Four of these hold a servo motor's aluminium body together, pulling rear shield and housing against the front flange.
- Clamped length 192.5, all aluminium.
- Clamping force 5 kN each when cold.
- The body can reach 135 °C.
- M5 thread in the flange: blind, 7.6 of full thread, cast aluminium.
- Clearance holes of 5.5 in the shield and 6 in the housing.
- Head room 9.5 across, open to the rear, for a straight key.
- 40,000 a year.

Heat, not torque, sizes this screw. Warmed by 115 K, the aluminium outgrows the steel by about 192.5 × 11.5e-6 × 115 = 0.25 mm. A 4.5 mm shank has a stiffness of 210,000 × 15.9 / 192.5 = 17 kN/mm, so the pull rises by up to 4.4 kN to 9.4 kN. Class 8.8 yields at 14.2 × 640 = 9.1 kN; class 10.9 holds 13.3 kN. So it is 23MnB4, hardened and tempered to 10.9.

At this number it is cold headed, and the thread is rolled, which is why the shank is thinner than the thread. That also keeps it springy.

It is 199 long under the head, so 6.5 enters the flange and the tip stays clear of the thread's end. The last 16 are threaded. The head is 8.5 across, with a 4 mm hexagon socket. Tightening to 5 Nm gives the 5 kN.

The part in build123d (millimetres):

```python
"""Tie screw. Class 10.9, tightened to 5 Nm: draws rear shield, housing and flange together."""

from build123d import *

TIE_D = 5
TIE_L = 199
TIE_SHANK_D, TIE_THREAD_L, TIE_HEAD_D, TIE_KEY, TIE_SOCKET = 4.5, 16, 8.5, 4, 2.7  # head as ISO 4762


def outline(corners, plane=Plane.XY):
    """A sketch through corners (x, y); a third number rounds that corner."""
    with BuildSketch() as flat:
        with BuildLine():
            Polyline(*[c[:2] for c in corners], close=True)
        make_face()
        for x, y, *radius in corners:
            if radius:
                fillet(flat.vertices().sort_by_distance((x, y, 0))[0], radius[0])
    return plane * flat.sketch


def section(corners):
    """A half section (r, z), to be revolved about Z."""
    return outline(corners, Plane.XZ)


def tie_screw_outline(thread_d):
    """Corners (r, z) from the head's top to the tip; z = 0 is the face that bears."""
    head, shank_r, run_out = TIE_HEAD_D / 2, TIE_SHANK_D / 2, TIE_THREAD_L - TIE_L
    thread = [(shank_r, run_out), (thread_d / 2, run_out)] if thread_d > TIE_SHANK_D else []
    return [(0, TIE_D), (head - 0.4, TIE_D), (head, TIE_D - 0.5), (head, 0), (shank_r, 0), *thread, (thread_d / 2, -TIE_L), (0, -TIE_L)]


with BuildPart() as screw:
    revolve(section(tie_screw_outline(TIE_D)), Axis.Z)
    with BuildSketch(Plane.XY.offset(TIE_D)):
        RegularPolygon(TIE_KEY / 2, 6, major_radius=False)
    extrude(amount=-TIE_SOCKET, mode=Mode.SUBTRACT)

result = screw.part
```
